Forearm for a 210 kg robot, from elbow to wrist. Datum: elbow axis, x forward, y left, z up.

- Elbow reducer on the right, face at y -115: 270 mm pilot, sixteen M12 on 300 mm. Behind it an end-stop block, with 16 mm dowels at x -200, z ±17.5 and M12 at x -198, z ±46, pushes with up to 125 kN.
- Elbow motor from the left, face at y 45: 180 mm pilot, M12 on 215.
- Two rear motors at x -240, z 39 and -121: 95 mm pilot, M8 on 145. Their 24 mm shafts run forward inside.
- Wrist at x 705, z -41: 260 mm flange, eight M10 on 238, two 10 mm dowels. Its own motor, 130 mm square, lies inside between the two shafts, with a 136 x 202 mm plate round its rear end at x 507. Both go in through the flange.
- Hose box on top at z 178, x -150 and 240, on four M10 at each, 40 x 36 mm apart. Cable socket on the right flank at x 255, y -108, z -41, on two M6, one 42 mm above and one 42 mm below its middle.
- Two conduit clamps on M12 posts: on top at x 455, y 0, and on the left flank at x 330, z -41.

The wrist flange sees 2.6 kNm. The elbow drive has hardly any torque to spare, so keep it light. 40 a year.

Weight decides the material: A356-T6 aluminium, sand-cast, since iron at the same walls would weigh 2.7 times as much. It is a closed box with 9 mm walls round the two shafts and the wrist's motor, formed by two cores. One is the long inside, the other the round recess for the elbow motor.

Near the wrist the box is about 172 x 234 mm. Taken as a plain rectangular tube, its section modulus is 464,000 mm³, so 2.6 kNm gives about 6 MPa. The walls are set by casting and stiffness, not by strength.

The elbow is a 330 mm round seat with metal behind the reducer's threads. A pad behind it, level with the reducer's face, supports the stop block; its dowel holes are reamed together with the block. At 125 kN the two dowels, 28 mm deep in the pad, press on their holes with 140 MPa. As cast, A356 yields below that, so the casting must be heat-treated to T6, which yields at about 165 MPa. The wrist flange is 24 mm thick at the flats milled behind it for the screw heads. Raised pads on top and on the flank meet the box and the socket. Everything is milled from five sides.

The model, in build123d:

```python
"""Forearm."""

import math
from bisect import bisect
from collections import namedtuple
from functools import cache
from itertools import accumulate
from build123d import *

LINK_Y = -200  # the link arm's two hub faces
FOREARM_LENGTH, FOREARM_DROP = 1200, 41
STOCK = 4  # on a casting's machined faces
LEAD = 0.5  # lead-in chamfers
ROUND_PAD = 240
HUB_T = 34
FOREARM_ROWS = [(-244, -206, 124, -85, 85, 5, 0), (-150, -212, 144, -100, 100, 4.5, 0), (0, -205, 158, -108, 106, 4, 0), (150, -190, 136, -104, 102, 3.5, 0), (330, -168, 92, -95, 95, 3, 0), (520, -159, 77, -88, 88, 3, 0), (695, -158, 76, -86, 86, 3, 0)]
FOREARM_WALL = 9
FOREARM_REAR = -240
KEELS = [([(-280, -110), (-280, -216), (200, -216), (290, -150), (290, -110)], (-78, 78)), ([(188, -140), (196, -252), (256, -252), (300, -140)], (-66, 10))]
KEEL_R, KEEL_BEVEL = 16, 6
ELBOW_D = 336
WRIST_D, WRIST_PCD, WRIST_FLANGE_T = 260, 238, 25
PAD_X, PAD_Z = (-150, 240), 178  # the hose box's two pads
PLATE_X = (-495, -448)  # rear and front of the wrist's plate that meets the flange, from the wrist's centre at x 1200
WAIST_GEARS, WRIST_GEARS = (2.5, 25, 100, 25), (2, 24, 56, 20)
WAIST_OFFSET, SHAFT_Z = (m * (a + b) / 2 for m, a, b, _ in (WAIST_GEARS, WRIST_GEARS))
HERE = Location()


def section(x, y0, y1, z0, z1, n, mid, slope):
    """The outline across X at x: y0 to y1 wide at height mid, z0 to z1 high, as full as n; both halves lean in by the draft."""
    y, half, edges = (y0 + y1) / 2, (y1 - y0) / 2, []
    for high in (z1 - mid, z0 - mid):
        lean = min(slope * abs(high), 0.6 * half)
        turns = [k * math.pi / 400 for k in range(401)]
        rise = [abs(math.sin(t)) ** (2 / n) if 0 < k < 400 else 0 for k, t in enumerate(turns)]
        fine = [Vector(x, y + (half - lean * r) * math.copysign(abs(math.cos(t)) ** (2 / n), math.cos(t)), mid + high * r) for t, r in zip(turns, rise)]
        run = [0, *accumulate((b - a).length for a, b in zip(fine, fine[1:]))]
        spots = [(bisect(run, s := run[-1] * k / 12) - 1, s) for k in range(1, 12)]
        points = [fine[0], *(fine[i] + (fine[i + 1] - fine[i]) * ((s - run[i]) / (run[i + 1] - run[i])) for i, s in spots), fine[-1]]
        ways = [Vector(0, -lean, way * high).normalized() * (run[-1] / 12) for way in (1, -1)]
        edges.append(Edge.make_spline(points, ways, parameters=list(range(13)), scale=False))
    return Wire(edges)


def even(rows, count=20):
    """Rows at even steps, on curves that pass through the given ones and never overshoot them."""
    steps = [math.hypot(b[0] - a[0], max(abs(v - u) for u, v in zip(a[1:5], b[1:5]))) for a, b in zip(rows, rows[1:])]
    rates = [[(v - u) / h for u, v in zip(a, b)] for a, b, h in zip(rows, rows[1:], steps)]
    slopes = [rates[0], *([2 * p * q / (p + q) if p * q > 0 else 0 for p, q in zip(a, b)] for a, b in zip(rates, rates[1:])), rates[-1]]
    out = []
    for i in range(count):
        s, k = i * sum(steps) / (count - 1), 0
        while k < len(steps) - 1 and s > steps[k]:
            s, k = s - steps[k], k + 1
        t, h = s / steps[k], steps[k]
        out.append([(1 + 2 * t) * (1 - t) ** 2 * a + t * (1 - t) ** 2 * h * p + t * t * (3 - 2 * t) * b + t * t * (t - 1) * h * q for a, b, p, q in zip(rows[k], rows[k + 1], slopes[k], slopes[k + 1])])
    return out


def body(rows, wall=0, at=Plane.XY, draft=2, shape=section, count=20):
    """A smooth solid along X through the rows; with a wall, the room inside it."""
    def slope(k, i):
        a, b = rows[max(k - 1, 0)], rows[min(k + 1, len(rows) - 1)]
        return (b[i] - a[i]) / (b[0] - a[0])
    inner = [(r[0], *(r[i] + wall * math.hypot(1, slope(k, i)) * (1 if i % 2 else -1) for i in range(1, 5)), *r[5:]) for k, r in enumerate(rows)]
    return Solid.make_loft([at * shape(*r, math.tan(math.radians(draft))) for r in even(inner, count)])


def along(axis, origin=(0, 0, 0)):
    """A frame at origin whose Z points along the named axis."""
    z, x = {"+X": ((1, 0, 0), (0, 1, 0)), "-X": ((-1, 0, 0), (0, 1, 0)), "+Y": ((0, 1, 0), (1, 0, 0)), "-Y": ((0, -1, 0), (1, 0, 0)), "+Z": ((0, 0, 1), (1, 0, 0)), "-Z": ((0, 0, -1), (1, 0, 0))}[axis]
    return Plane(origin, x, z).location


def spun(profile, place=Location()):
    """The solid that a closed (radius, z) profile sweeps about the Z of place."""
    return Solid.revolve(Face(Wire.make_polygon([(r, 0, z) for r, z in profile])), 360, Axis.Z).moved(place)


def lump(profile, place=Location()):
    """The same for an outline that is closed on the axis."""
    return spun([(0, profile[0][1]), *profile, (0, profile[-1][1])], place)


def rod(d, z0, z1, place=Location()):
    return Solid.make_cylinder(d / 2, abs(z1 - z0), Plane((0, 0, min(z0, z1)))).moved(place)


def block(xs, ys, zs, place=Location()):
    (x0, x1), (y0, y1), (z0, z1) = sorted(xs), sorted(ys), sorted(zs)
    return Solid.make_box(x1 - x0, y1 - y0, z1 - z0, Plane((x0, y0, z0))).moved(place)


def outline(points, r=0, z=0):
    """A closed outline at height z, its corners rounded by r."""
    face = Face(Wire.make_polygon([(x, y, z) for x, y in points]))
    return (face.fillet_2d(r, face.vertices()) if r else face).outer_wire()


def oblong(xs, ys, r=0, z=0):
    return outline([(xs[0], ys[0]), (xs[1], ys[0]), (xs[1], ys[1]), (xs[0], ys[1])], r, z)


def stack(wires, place=Location()):
    return Solid.make_loft(list(wires), ruled=True).moved(place)


def cut(*tools):
    add(list(tools), mode=Mode.SUBTRACT)


THREADS = {3: (0.5, 3.4, 5.5, 2.5, 6.5, 5.5), 4: (0.7, 4.5, 7, 3, 8.5, 7), 5: (0.8, 5.5, 8.5, 4, 9.5, 8), 6: (1, 6.6, 10, 5, 11, 10), 8: (1.25, 9, 13, 6, 15, 13),
           10: (1.5, 11, 16, 8, 18, 16), 12: (1.75, 13.5, 18, 10, 21, 18), 16: (2, 17.5, 24, 14, 26, 24), 20: (2.5, 22, 30, 17, 33, 30), 24: (3, 26, 36, 19, 50, 36)}


class Bolts(namedtuple("Bolts", "m length grip places kind fine", defaults=["ISO4762", 0])):
    """A pattern of screws. Each place lies on the joint face, with Z toward the head, which bears grip above it."""

    def at(self, *frames):
        return self._replace(places=[frame * place for frame in frames for place in self.places])

    @property
    def pitch(self):
        return self.fine or THREADS[self.m][0]

    @property
    def depth(self):
        return math.ceil(self.length - self.grip + 2 * self.pitch)

    def threads(self):
        return [{"male": False, "d": self.m, "pitch": self.pitch, "from": tuple(p.position), "to": tuple((p * Pos(0, 0, -self.depth)).position)} for p in self.places]


def circle(pcd, count, z=0, start=None):
    return spokes(pcd, [(180 / count if start is None else start) + 360 * k / count for k in range(count)], z)


def spokes(pcd, angles, z=0):
    return [Pos(pcd / 2 * math.cos(math.radians(a)), pcd / 2 * math.sin(math.radians(a)), z) for a in angles]


def grid(xs, ys, z=0):
    return [Pos(x, y, z) for x in xs for y in ys]


def both(size):
    return (-size, size)


def clear(bolts, sink=0):
    """Clearance holes, with counterbores or spot faces that rise by sink above the heads' seats."""
    cut(*(rod(THREADS[bolts.m][1], 0, bolts.grip, p) for p in bolts.places))
    if sink:
        cut(*(rod(THREADS[bolts.m][4], bolts.grip, bolts.grip + sink, p) for p in bolts.places))


def tap(bolts, through=0):
    """Tapped holes: through a wall, or blind with the tap drill's run beyond the thread."""
    r, core, end = bolts.m / 2, (bolts.m - bolts.pitch) / 2, bolts.depth + 2 * bolts.pitch
    blind = [(0, 0), (r, 0), (r, -bolts.depth), (core, -bolts.depth), (core, -end), (0, -end - core * math.tan(math.radians(20)))]
    cut(*(rod(bolts.m, -through, 0, p) if through else spun(blind, p) for p in bolts.places))


Motor = namedtuple("Motor", "frame length pilot shaft reach key screws stator bore sockets")
ARM_MOTOR = Motor(210, 270, 180, 32, 58, 25, Bolts(12, 35, 18, circle(215, 4)), 166, 98, 212)  # axes 2 and 3; flange IEC 60072 FF215
WRIST_MOTOR = Motor(130, 215, 95, 25, 36, 16, Bolts(8, 25, 12, circle(145, 4)), 94, 57, 0)
Reducer = namedtuple("Reducer", "flange pilot depth carrier face bore spigot case_screws carrier_screws ratio rated kg")
REDUCERS = {
    1: Reducer(520, 440, 70, 400, 70, 130, 150, Bolts(16, 45, 22, circle(482, 16)), Bolts(16, 50, 28, circle(300, 16)), 64, 4900, 100),
    2: Reducer(395, 330, 65, 300, 100, 48, 100, Bolts(16, 60, 35, circle(365, 16)), Bolts(16, 60, HUB_T, circle(200, 18)), 265, 7000, 100),
    3: Reducer(325, 270, 55, 246, 85, 48, 100, Bolts(12, 50, 30, circle(300, 16)), Bolts(16, 60, HUB_T, circle(174, 12)), 250, 4900, 57),
    4: Reducer(224, 180, 20, 160, 55, 60, 80, Bolts(8, 35, 20, circle(204, 12)), Bolts(10, 25, 11, circle(130, 12)), 95, 1400, 17),
    5: Reducer(190, 150, 22, 136, 47, 30, 0, Bolts(8, 35, 20, circle(172, 12)), Bolts(10, 30, 14, circle(108, 12)), 103, 1400, 12),
    6: Reducer(170, 132, 35, 118, 45, 30, 63, Bolts(8, 30, 18, circle(152, 12)), Bolts(8, 35, 20, circle(98, 12)), 155, 700, 9),
}
Cup = namedtuple("Cup", "name length pad pad_length")
SHORT_CUP, LONG_CUP = Cup("Crush cup", 25, "Stop pad", 25), Cup("Long crush cup", 60, "Long stop pad", 63)
STOP_DOWEL = (16, 60)
Stop = namedtuple("Stop", "turn angle r z cup half screw dowels profile")
STOPS = {1: Stop(180, 44, 243, 54, LONG_CUP, 120, 70, spokes(488, both(18), 2), [(226, 22), (276, 22), (276, 69), (226, 69)]),
         2: Stop(0, 60, 180, 70, LONG_CUP, 124, 90, spokes(354, both(20), 5), [(156, 35), (199, 35), (199, 0), (222, 0), (222, 87), (156, 87)]),
         3: Stop(180, 41, 153, 65, SHORT_CUP, 66, 90, spokes(402, both(5), -28), [(126, 30), (164, 30), (164, 0), (222, 0), (222, 55), (186, 55), (186, 82), (126, 82)])}
HEEL_SCREWS, HEEL_PAD = Bolts(12, 80, 55, grid([-198], both(46))), ((-226, -140), both(70))  # of axis 3, on the forearm


def stop_dowels(axis):
    return [Rot(0, 0, STOPS[axis].turn) * p for p in STOPS[axis].dowels]


def stop_dowel_holes(axis, seat=HERE):
    cut(*(rod(STOP_DOWEL[0], -8, 90, seat * p) for p in stop_dowels(axis)))


def seat_bore(d, depth, place):
    """A bore sunk from the face at place, with its lead-in."""
    cut(lump([(d / 2, -depth), (d / 2, -2 * LEAD), (d / 2 + 2 * LEAD, 0)], place))


def reducer_seat(axis, seat, depth, relief=0):
    """Faces a housing for a reducer's case, and bores and taps it."""
    unit = REDUCERS[axis]
    cut(rod(relief or unit.flange + 60, 0, 40, seat))
    seat_bore(unit.pilot, depth, seat)
    tap(unit.case_screws.at(seat))


def motor_seat(motor, place, wall):
    if motor is WRIST_MOTOR:
        seat_bore(motor.pilot, wall + 3, place * along("-Z"))
    else:  # bored in line with the reducer's seat; the lead-in is on the motor's spigot
        cut(rod(motor.pilot, 0, wall + 3, place))
    tap(motor.screws.at(place * along("-Z")), through=wall + 3)


A3_SEAT = along("-Y", (0, LINK_Y + REDUCERS[3].face, 0))
A3_MOTOR = along("-Y", (0, 45, 0)) * Rot(0, 0, 180)
REAR_MOTORS = [along("+X", (FOREARM_REAR, 0, z - FOREARM_DROP)) for z in (SHAFT_Z, -SHAFT_Z)]
WRIST_SEAT = along("+X", (FOREARM_LENGTH + PLATE_X[0], 0, -FOREARM_DROP))
PLATE_T = PLATE_X[1] - PLATE_X[0]
WRIST_SCREWS = Bolts(10, 100, PLATE_T + WRIST_FLANGE_T - 1, [p * along("-Z") for p in spokes(WRIST_PCD, [a + b for a in (0, 180) for b in (-32, -12, 12, 32)], PLATE_T)])
WRIST_DOWELS = spokes(WRIST_PCD, (0, 180))
BOX_FLOOR_T = 6
PAD_SCREWS = Bolts(10, 25, BOX_FLOOR_T, grid([x + d for x in PAD_X for d in both(20)], both(18), PAD_Z))
FOREARM_HOLDERS = [place * Rot(0, 0, 90) for place in (along("+Z", (455, 0, 80)), along("+Y", (330, 95, -FOREARM_DROP)))]
PORT_SEAT, PORT_PAD, PORT_SCREWS = along("-Y", (255, -108, -FOREARM_DROP)), 124, Bolts(6, 20, 6, grid([0], both(42)))
FLANGE_BACK = (90, 1 - WRIST_FLANGE_T, 12)  # the flats under the screw heads: from the middle, from the face, width


def keel(side_view, ys, wall=0):
    """Drafted both ways from the middle, with bevelled edges; with a wall, the room inside it."""
    low, high = ys[0] + wall, ys[1] - wall
    levels = [(low, 0), (high, 0)] if wall else [(low, KEEL_BEVEL), (low + KEEL_BEVEL, 0), (0, 0), (high - KEEL_BEVEL, 0), (high, KEEL_BEVEL)]

    def side(y, inset):
        wire = outline(side_view, KEEL_R, -y)
        return wire.offset_2d(-inset) if inset else wire

    return stack((side(y, wall + bevel + abs(y) / 40) for y, bevel in levels), along("-Y"))


@cache
def forearm_skin():
    with BuildPart() as skin:
        add(body(FOREARM_ROWS, at=Plane.XZ))
        for side_view, ys in KEELS:
            add(keel(side_view, ys) & block((FOREARM_ROWS[0][0], FOREARM_LENGTH), both(ELBOW_D), both(ELBOW_D)))
        add(lump([(ELBOW_D / 2 - 3, -119), (ELBOW_D / 2 + 1, 0), (ELBOW_D / 2 - 2, 70), (ELBOW_D / 2 - 22, 112)], along("+Y") * Rot(0, 0, 90)))
        add(spun([(0, -32), (WRIST_D / 2, -WRIST_FLANGE_T - 1), (WRIST_D / 2, STOCK), (0, STOCK + 4)], WRIST_SEAT))
        for x in PAD_X:
            add(stack((oblong((x - w, x + w), (70, PAD_Z + STOCK + w - 38), 6, z) for z, w in ((-34, 38), (0, 39), (34, 38))), along("-Y")))
        add(lump([(66, -35), (56, STOCK)], PORT_SEAT))
        (x0, x1), (_, half) = HEEL_PAD
        add(stack((oblong((x0 - more, x1), both(half + more), 12, z) for z, more in ((-40, 6), (STOCK, 0))), A3_SEAT))
    return skin.part


@cache
def forearm_rooms():
    with BuildPart() as room:
        add(body([(FOREARM_REAR + 20, -207, 128, -88, 88, 5, 0), *FOREARM_ROWS[1:], (780, *FOREARM_ROWS[-1][1:])], FOREARM_WALL, Plane.XZ))
        for side_view, ys in KEELS:
            add(keel([(max(x, FOREARM_REAR + 12), z) for x, z in side_view], ys, FOREARM_WALL + 1))
        cut(rod(ELBOW_D - 40, 25, 150, along("+Y")), rod(ELBOW_D - 10, -32, 40, A3_SEAT))
        cut(*(block((x - 36, x + 36), both(32), (PAD_Z - 40, PAD_Z)) for x in PAD_X), *(lump([(11, -15), (15, 0)], p) for p in FOREARM_HOLDERS))
        r = REDUCERS[3].pilot / 2
        add(lump([(r + 6, -130), (r + 6, -36), (r - STOCK, -30), (r - STOCK, STOCK), (r - 8, 60)], A3_SEAT))
        add(lump([(26, -50), (24, 45)], PORT_SEAT))
    return [room.part, lump([(ROUND_PAD / 2 - 2, 49), (ROUND_PAD / 2, 43), (128, 43), (132, 47), (134, 112), (130, 160)], along("+Y"))]


with BuildPart() as forearm:
    add(forearm_skin())
    for room in forearm_rooms():
        cut(room)
    reducer_seat(3, A3_SEAT, 36, relief=ELBOW_D)
    cut(rod(WRIST_D + 20, 0, 20, WRIST_SEAT), block((FOREARM_REAR - 20, FOREARM_REAR), both(150), both(300)), rod(ROUND_PAD + 10, -8, 0, A3_MOTOR),
        block(both(400), both(60), (PAD_Z, PAD_Z + 20)), rod(PORT_PAD, 0, 10, PORT_SEAT))
    cut(block((FOREARM_REAR, 0), both(HEEL_PAD[1][1] + 10), (0, 10), A3_SEAT))
    stop_dowel_holes(3, A3_SEAT)
    tap(HEEL_SCREWS.at(A3_SEAT), through=36)
    motor_seat(ARM_MOTOR, A3_MOTOR, 20)
    for place in REAR_MOTORS:
        motor_seat(WRIST_MOTOR, place, 20)
    y, z, width = FLANGE_BACK
    cut(*(block((s * y, s * WRIST_D), both(WRIST_D), (z - width, z), WRIST_SEAT) for s in (-1, 1)))
    clear(WRIST_SCREWS.at(WRIST_SEAT))
    cut(*(rod(10, -WRIST_FLANGE_T - 5, 0, WRIST_SEAT * p) for p in WRIST_DOWELS), *(rod(12, -20, 10, p) for p in FOREARM_HOLDERS))
    tap(PAD_SCREWS)
    tap(PORT_SCREWS.at(PORT_SEAT), through=28)

result = forearm.part
```
